- Turns a motor's rotation into a circular orbit of 4.5 mm, within 0.1 mm, at up to 3,000 rpm.
- Datum: motor shaft axis, z = 0 on the motor's mounting face; mm.
- Shaft: 5 across, ends at z 15 in a 0.5 chamfer, with a flat 2 from the axis over its last 8.5.
- Two ball bearings 6 x 15 x 5, stacked from z 18 to z 28. Their inner rings are 8.9 across outside, and only these may be touched. A circlip for a 6 mm shaft holds them.
- Counterweight: bore 14, centred 2.25 off the shaft's axis on the orbit's side, from z 8.5 to z 16.5. An M4 set screw in it, at z 12.5 on the orbit's side, must reach the shaft's flat.
- Fixed parts reach z 4.5 below it.
- Loads: 30 N down, up to 30 off the axis; 30 N pull; about 13 N radial, at up to z 41, turning with this part.
- Needed: 8,000 a year.

The orbit's size depends on one distance, from shaft bore to pin: 2.25 mm. Both are cut in one piece of free-cutting steel. It is turned about the pin's axis, then bored off centre.

The radial load turns with the pin, so under it alone the inner rings don't creep and may slide on. A press off the axis stands still, though: 30 N × 30 mm, over bearings 5 mm apart, puts 180 N on each ring, against at most 13 × 20.5 / 5 = 53 N that turns. The rings can then creep and wear the pin, so they must be fixed to it with a drop of retaining compound. The pin is ground to 5.995 mm. A shoulder 8.5 mm across meets the inner ring only, and a 5.7 mm groove, 0.1 mm above the upper bearing, takes the circlip. A relief of the same diameter at the shoulder lets the grinding wheel run out. There, 30 N acting 30 mm off the axis and 13 N acting 23 mm higher up give (900 + 300) / (π × 5.7³ / 32) = 66 MPa.

The hub is 13.95 mm across, which leaves 2.2 mm of wall at the thin side of the bore. The bore is 9 mm deep with a flat floor, so that the shaft's end sets the height. It is 5 mm across down to 8.7 mm and narrows to 4.8 mm below that. The shaft's chamfer starts at 8.5 mm and is down to 4.8 mm across at 8.6 mm, so it clears the step by 0.1 mm. With the step at 8.5 mm, the chamfer would meet it 0.1 mm before the shaft's end met the floor. A 4.2 mm cross hole lets the set screw through to the flat, and the screw then keys the counterweight too.

The model, in OpenSCAD:

```openscad
// Eccentric. About the axis of its pin; the motor's shaft enters one throw toward -y.
// z = 0 is the hub's underside, 6 above the motor's mounting face.

$fn = 96;

THROW = 2.25;
SHAFT_D = 5;
SHAFT_L = 15;
HUB_LIFT = 6;
HUB_D = 14;
HUB_H = 11;
HUB_FIT_D = 13.95;
PIN_D = 5.995;  // the pin is ground to g5, so that the bearings slide on
HUB_CHAMFER = 0.4;
SCREW_PASS = 4.2;
SHOULDER_D = 8.5;
SHOULDER_H = 1;
PIN_END = 1.5;
GROOVE_D = 5.7;  // groove to DIN 471
GROOVE_W = 0.8;
END_PLAY = 0.1;
WEIGHT_T = 8;
WEIGHT_Z = 2.5;
BEARING_W = 5;
HUB_BORE_L = SHAFT_L - HUB_LIFT;
SET_SCREW_Z = WEIGHT_Z + WEIGHT_T / 2;
PIN_FROM = HUB_H + SHOULDER_H;
GROOVE_FROM = PIN_FROM + 2 * BEARING_W + END_PLAY;
PIN_TO = GROOVE_FROM + GROOVE_W + PIN_END;
eps = 0.01;

module hub_profile() {
    polygon([
        [0, 0],
        [HUB_FIT_D / 2 - HUB_CHAMFER, 0],
        [HUB_FIT_D / 2, HUB_CHAMFER],
        [HUB_FIT_D / 2, HUB_H - HUB_CHAMFER],
        [HUB_FIT_D / 2 - HUB_CHAMFER, HUB_H],
        [SHOULDER_D / 2, HUB_H],
        [SHOULDER_D / 2, PIN_FROM],
        // relief for the grinding wheel
        [GROOVE_D / 2, PIN_FROM],
        [GROOVE_D / 2, PIN_FROM + GROOVE_W],
        [PIN_D / 2, PIN_FROM + GROOVE_W],
        // circlip DIN 471, 6 x 0.7
        [PIN_D / 2, GROOVE_FROM],
        [GROOVE_D / 2, GROOVE_FROM],
        [GROOVE_D / 2, GROOVE_FROM + GROOVE_W],
        [PIN_D / 2, GROOVE_FROM + GROOVE_W],
        [PIN_D / 2, PIN_TO - HUB_CHAMFER],
        [PIN_D / 2 - HUB_CHAMFER, PIN_TO],
        [0, PIN_TO]
    ]);
}

module hub() {
    difference() {
        rotate_extrude() hub_profile();
        translate([0, -THROW, -eps]) {
            cylinder(d = SHAFT_D, h = HUB_BORE_L - 0.3 + eps);  // 0.2 past the start of the shaft's chamfer, which so clears the step
            cylinder(r = SHAFT_D / 2 - 0.1, h = HUB_BORE_L + eps);  // narrower down to the flat floor, for the shaft's chamfered end
        }
        translate([0, -THROW, SET_SCREW_Z])
            rotate([-90, 0, 0])
                cylinder(d = SCREW_PASS, h = HUB_D);  // the set screw passes, and keys the counterweight
    }
}

hub();
```
